A drone motor's stator core is a 15 mm stack of these sheets, closed below by one special end sheet. Sizes are from the motor's axis.

1. The stack slides on a 15.92 mm tube with a flat 7.55 from the axis, which must set its angle.
2. Magnets pass outside it, with their faces at radius 20.8.
3. Twelve teeth each carry 71 µWb, which alternates at up to 2,550 Hz.
4. Each tooth takes eight turns of 1.1 mm wire, seven of them in a row from radius 10.7 to 18.7, over a 0.2 mm coating. A winding needle must reach in from outside.
5. The sheets must leave their tool as one firm stack.
6. Quantity: 740,000 a year.

At 2,550 Hz eddy currents decide the thickness. They go with its square, so 0.2 mm electrical steel loses about a third of what 0.35 mm would. At 740,000 a year a progressive die is the clear choice.

The 41 mm rim leaves 0.3 mm of air to the magnets. Each tooth is 2.6 mm wide and works at 71 / (2.6 × 15) = 1.82 T. That is high, but more width would eat into the 0.7 mm left between the innermost turns of neighbouring coils. The shoes are 7.6 mm wide, which leaves slot mouths of about 2.7 mm in the bare steel. The coating takes 0.2 mm on each side, so the needle has about 2.3 mm to pass through.

Four pegs, 1.2 mm across and half-sheared by 0.1 mm, press into pits 0.02 mm smaller in the sheet below. They sit at the roots of teeth, where the iron is broadest. The 16 mm bore has a flat 7.6 mm from the axis to match the tube's. Slot corners are rounded to 0.4 mm.

The model, in build123d:

```python
"""Lamination."""

from math import cos, radians, sin
from build123d import *

STATOR_D = 41
STATOR_BORE = 16
STATOR_FLAT = 7.6  # from the axis; clocks the core on the tube
SHEET = 0.2
PEGS, PEG_PCD, PEG_D, PEG_H = 4, 19, 1.2, 0.1  # half-sheared at the teeth's roots; they lock each sheet in the one below
PIT_D = PEG_D - 0.02  # the punch's size, and the peg has the die's: a press fit
TEETH = 12
TOOTH_STEP = 360 / TEETH
TOOTH_W = 2.6
TOOTH_ROOT = 10.5
SHOE_IN = 19
SHOE_W = 7.6
SHOE_RAKE = 0.1  # the shoe thins toward its tips
SHOE_TIP = 0.75  # straight part of the tip, before its 45 degree relief
SLOT_R = 0.4


def polar(radius, angle, z=0):
    return Vector(radius * cos(radians(angle)), radius * sin(radians(angle)), z)


def turned(point, angle):
    return Vector(point).rotate(Axis.Z, angle)


def slot_corners():
    """The corners of the slot on +x, anticlockwise; its mouth reaches past the stator's rim."""
    tip = Vector(SHOE_IN + SHOE_RAKE + SHOE_TIP, SHOE_W / 2)
    flank = [(TOOTH_ROOT, TOOTH_W / 2), (SHOE_IN, TOOTH_W / 2), (SHOE_IN + SHOE_RAKE, SHOE_W / 2), tip, tip + polar(2 * SHOE_TIP, -45)]
    lower = [turned(corner, -TOOTH_STEP / 2) for corner in flank]
    lower.append(lower[-1] + Vector(2 * SHOE_TIP, 0))
    return lower + [Vector(corner.X, -corner.Y) for corner in reversed(lower)]


def core_outline(coat=0):
    """Yoke, teeth and shoes, with that much coating in the slots."""
    with BuildSketch() as slot:
        Polygon(*slot_corners(), align=None)
        fillet(slot.vertices(), SLOT_R)
        if coat:
            offset(amount=-coat)
    with BuildSketch() as core:
        Circle(STATOR_D / 2)
        with PolarLocations(0, TEETH):
            add(slot.sketch, mode=Mode.SUBTRACT)
    return core.sketch


def peg_places():
    return [polar(PEG_PCD / 2, (peg + 0.5) * 360 / PEGS) for peg in range(PEGS)]


pit_depth = PEG_H
peg_height = PEG_H

core = core_outline()
with BuildSketch() as bore:
    Circle(STATOR_BORE / 2)
    with Locations((STATOR_FLAT, 0)):
        Rectangle(STATOR_BORE, STATOR_BORE, align=(Align.MIN, Align.CENTER), mode=Mode.SUBTRACT)
with BuildPart() as lamination:
    with BuildSketch():
        add(core)
        add(bore.sketch, mode=Mode.SUBTRACT)
    extrude(amount=SHEET)
    with Locations((0, 0, SHEET)), Locations(*peg_places()):
        Hole(PIT_D / 2, pit_depth)
    if peg_height:
        with BuildSketch():
            with Locations(*peg_places()):
                Circle(PEG_D / 2)
        extrude(amount=-peg_height)

result = lamination.part
```
